Stationary core of an outrunner motor that drives a 13-inch propeller. Heights in mm above the mounting face.
- Bolted down by four M4 screws on a 30 circle, entering 5 deep.
- Carries two 6 × 15 × 5 ball bearings. A washer on the shaft's end meets the lower one at 2; the shaft's collar meets the upper one at 27.5. Between them the inner rings are held apart by a spacer with a 12.4 rim.
- The wound stator has a 19.04 bore, is 14 high and starts at 11; its windings hang down to 8.
- The rotor ring, 45.2 inside, turns from 7 upward, and the cap's underside is at 29.
- Thrust of 62 N pulls the shaft upward; torque reaches 1.4 N m.
- Three 3.5 mm leads must get out under the windings, and air must get in.
- Bearings stay tight when the motor is hot, in dusty air.

We need 4,000 a year.

Both bearing seats, the stator's seat and the mounting face must share one axis, so this is a turned part, in 6061-T6, then notched and tapped on the mill and anodised.

A 19 mm tube rises from a 39 mm flange. The seats are 14.985 mm, 0.015 mm tight on the bearings, and between them the bore drops to 13 mm. That leaves a shoulder of about 1 mm at each bearing. Thrust lifts the shaft, the end washer lifts the lower bearing, and its outer ring pushes on the lower shoulder, so metal and not the press fit carries the 62 N.

The press fit alone doesn't keep the bearings tight. On 15 mm, aluminium outgrows steel by 0.00017 mm a degree, so the 0.015 mm is gone at about 105 C. The loosest pair that N7 allows, a 14.995 mm seat on a 14.992 mm bearing, is loose even when cold. Both outer rings are therefore also bonded in, with a retaining compound rated for 175 C. It is spread thinly on the degreased seats, so that none gets into the bearings.

The stator rests on a 22 mm step at height 11 and is bonded along the tube. The flange is 5.5 mm thick: enough for 5 mm of M4 thread, and 2.5 mm below the windings. Four notches, 13 mm wide, are cut into it between the screws for the leads and cooling air.

The part in CadQuery (millimetres):

```python
"""Motor base."""

import math
import cadquery as cq


def polar(r, angle):
    return r * math.cos(math.radians(angle)), r * math.sin(math.radians(angle))


MOTOR_PCD, MOTOR_SCREW = 30, 4  # four M4 on a 30 circle
MOTOR_HOLES = [polar(MOTOR_PCD / 2, 45 + 90 * k) for k in range(4)]
BASE_D, BASE_T, BASE_EDGE = 39, 5.5, 0.8
NOTCH_W, NOTCH_IN, NOTCH_R = 13, 12.5, 3.5  # air and leads pass here
STEP_D, TUBE_D, TUBE_BORE, TUBE_TOP = 22, 19, 13, 27.5
BEARING_D = 15
BEARING_W = 5
BEARING_SEAT = BEARING_D - 0.015  # N7; at this size tight up to 100 C, beyond that held by retaining compound
LOWER_BEARING_Z = 2
UPPER_BEARING_Z = TUBE_TOP - BEARING_W
SPACER_Z = LOWER_BEARING_Z + BEARING_W
LEAD_IN = 0.3
STATOR_Z = 11


def turned(profile):
    """A half section of (radius, z) points, revolved about z."""
    return cq.Workplane("XZ").polyline(profile).close().revolve(360, (0, 0, 0), (0, 1, 0))


def base_profile():
    seat, bore, tube = BEARING_SEAT / 2, TUBE_BORE / 2, TUBE_D / 2
    return [(seat + LEAD_IN, 0), (BASE_D / 2 - LEAD_IN, 0), (BASE_D / 2, LEAD_IN), (BASE_D / 2, BASE_T - BASE_EDGE), (BASE_D / 2 - BASE_EDGE, BASE_T),
            (STEP_D / 2, BASE_T), (STEP_D / 2, STATOR_Z), (tube, STATOR_Z), (tube, TUBE_TOP - LEAD_IN), (tube - LEAD_IN, TUBE_TOP),
            (seat + LEAD_IN, TUBE_TOP), (seat, TUBE_TOP - LEAD_IN), (seat, UPPER_BEARING_Z), (bore, UPPER_BEARING_Z),
            (bore, SPACER_Z), (seat, SPACER_Z), (seat, LEAD_IN)]


notches = (
    cq.Workplane("XY")
    .polarArray(NOTCH_IN + 8, 0, 360, 4)
    .rect(16, NOTCH_W)
    .extrude(BASE_T)
    .edges("|Z")
    .fillet(NOTCH_R)
)
screw_holes = cq.Workplane("XY").pushPoints(MOTOR_HOLES).circle(MOTOR_SCREW / 2).extrude(BASE_T)

result = turned(base_profile()).cut(notches).cut(screw_holes)
```
